The front ring of an inspection camera holds its window and takes the knocks when the robot runs into something. It should come off by hand to change a scratched glass. 200 a year.

Measure forward from the housing's front shoulder, which is 64 mm round. From there a nose with an M58 x 1 thread, cut from 2.2 mm on, reaches 10.4 mm. On its end lies a 2 mm O-ring that should be squeezed to 1.6, and on that the glass, 56 x 3 mm. The lens and a ring of lights inside need a clear view 47 mm wide.

Gas inside pushes on the glass at up to 1.5 bar, about 340 N. A 0.5 kg sonde clips round the ring, and a head-on knock is 200 N. The camera swings through a 66 mm wide gap, so stay inside that. Sewage and grit all round.

Knocks and grit ask for stainless, and 303 turns well, threads included. The ring screws down until it meets the housing's shoulder. That metal stop sets the seal: the glass pocket begins at 12 mm, 1.6 above the nose, so the O-ring is squeezed by 20 % however hard someone tightens it.

The glass sits in a 56.2 mm pocket, 3 deep, behind a 2 mm lip with a 49 mm window. The lip overlaps the glass by 3.5 mm all round and carries the 340 N.

Outside it is 63 mm, just under the housing, with 2.5 mm of wall over the thread and a 2 mm chamfer at the front edge. A shallow groove marks off the front 7 mm, which is left for a knurl. With no flats or holes it may stop at any angle. The ring is 17 mm long.

The part in CadQuery (millimetres):

```python
"""Camera bezel. z runs forward, and the housing's front shoulder lies at z = 31: take 31 off for the brief's measures."""

import cadquery as cq

CAMERA_FRONT = 31
CAMERA_THREAD = 58
CAMERA_NOSE = 41.4
BEZEL_D, BEZEL_END, BEZEL_WINDOW, BEZEL_KNURL, FRONT_GLASS = 63, 48, 49, 7, (56, 3)

FRONT_GLASS_Z = BEZEL_END - 2 - FRONT_GLASS[1]
KNURL_Z = BEZEL_END - BEZEL_KNURL
# Half the section, as (diameter, z)
BEZEL_SECTION = [
    (BEZEL_WINDOW, BEZEL_END - 2),
    (FRONT_GLASS[0] + 0.2, BEZEL_END - 2),
    (FRONT_GLASS[0] + 0.2, FRONT_GLASS_Z),
    (CAMERA_THREAD + 0.2, FRONT_GLASS_Z),
    (CAMERA_THREAD + 0.2, CAMERA_NOSE - 0.15),
    (CAMERA_THREAD, CAMERA_NOSE - 0.15),
    (CAMERA_THREAD, CAMERA_FRONT + 2.2),
    (CAMERA_THREAD + 0.3, CAMERA_FRONT + 2.2),
    (CAMERA_THREAD + 0.3, CAMERA_FRONT),
    (BEZEL_D, CAMERA_FRONT),
    (BEZEL_D, KNURL_Z - 1.1),
    (BEZEL_D - 1, KNURL_Z - 1.1),
    (BEZEL_D - 1, KNURL_Z),
    (BEZEL_D, KNURL_Z),
    (BEZEL_D, BEZEL_END),
    (BEZEL_WINDOW, BEZEL_END),
]

# a plain ring: it may stop at any angle; the knurl in front of its groove is not drawn
bezel = (
    cq.Workplane("XZ")
    .polyline([(d / 2, z) for d, z in BEZEL_SECTION])
    .close()
    .revolve(360, (0, 0), (0, 1))
)
bezel = bezel.faces("<Z").edges(cq.selectors.RadiusNthSelector(-1)).chamfer(0.4)
bezel = bezel.faces(">Z").edges(cq.selectors.RadiusNthSelector(-1)).chamfer(2)
bezel = bezel.faces(">Z").edges(cq.selectors.RadiusNthSelector(0)).chamfer(1)

result = bezel
```
